Cables heaped on a runway must not slide off its side. This upright stands outside the rail and keeps them in. Two a rack, 4,000 a year.

Heights are from the rail's mid-height. The rail is flat bar, 38 mm high, so its top is at 19 mm. One M6 bolt passes through the rail at 0. A clamp grips the rail from below and offers two more M6 bolts at -34 mm, 28 mm apart and centred under the first; its tab ends at -44 mm. All three bolts clamp the post against one flat plane.

Cables may be heaped 130 mm above the rail, and the post should stand above them. Allow for 50 N outward at its tip. Nothing limits the height up to the ceiling.

All three bolts lie in one plane, so the post can be flat: 3 mm S235, laser-cut, with no bends.

It stands 157 mm above the rail, 27 mm over the highest heap. The push of 50 N makes 7.9 N m at the rail's top edge. There the strip is 40 mm wide, with a modulus of 60 mm³, and sees 131 MPa; the tip gives by about 4.4 mm, as the post bends from the rail bolt up.

Lower down, the moment grows to 8.8 N m at the rail bolt, and the 6.6 mm hole takes metal away. At 40 mm wide the stress there would be about 176 MPa. I widen the base to 57 mm, up to the rail's top, which brings it to 116 MPa and leaves 11 mm of metal outside the two lower holes.

Corners have 3 mm radii, and the top is plain 40 x 3 mm strip, so a standard vinyl end cap can cover it. The part is tumbled and powder-coated, with the seat on the rail left bare for earthing.

The part in FreeCAD (millimetres):

```python
"""Retaining post. Flat, with the lower bolts' line at y = 0; the third bolt goes through the rail."""

import FreeCAD as App
import Part
from FreeCAD import Vector

SIDES = (-1, 1)
M6_HOLE = 6.6
PLATE_T = 3
RAIL_H = 38
RAIL_Z = 2316
RAIL_TOP = RAIL_Z + RAIL_H / 2
STRAP_BOLT_Z = 2282
STRAP_TAB = 10
KEEPER_W, KEEPER_TOP, KEEPER_BASE, KEEPER_BOLT_PITCH = 40, 2492, 57, 28

base = Part.makeBox(
    KEEPER_BASE, RAIL_TOP - STRAP_BOLT_Z + STRAP_TAB, PLATE_T, Vector(-KEEPER_BASE / 2, -STRAP_TAB, 0)
)

post = Part.makeBox(KEEPER_W, KEEPER_TOP - STRAP_BOLT_Z, PLATE_T, Vector(-KEEPER_W / 2, 0, 0))
post = post.fuse(base).removeSplitter()
post = post.makeFillet(3, [e for e in post.Edges if e.BoundBox.ZLength > PLATE_T / 2])

for x, y in [(end * KEEPER_BOLT_PITCH / 2, 0) for end in SIDES] + [(0, RAIL_Z - STRAP_BOLT_Z)]:
    post = post.cut(Part.makeCylinder(M6_HOLE / 2, PLATE_T + 2, Vector(x, y, -1)))

result = post
Part.show(result)
```
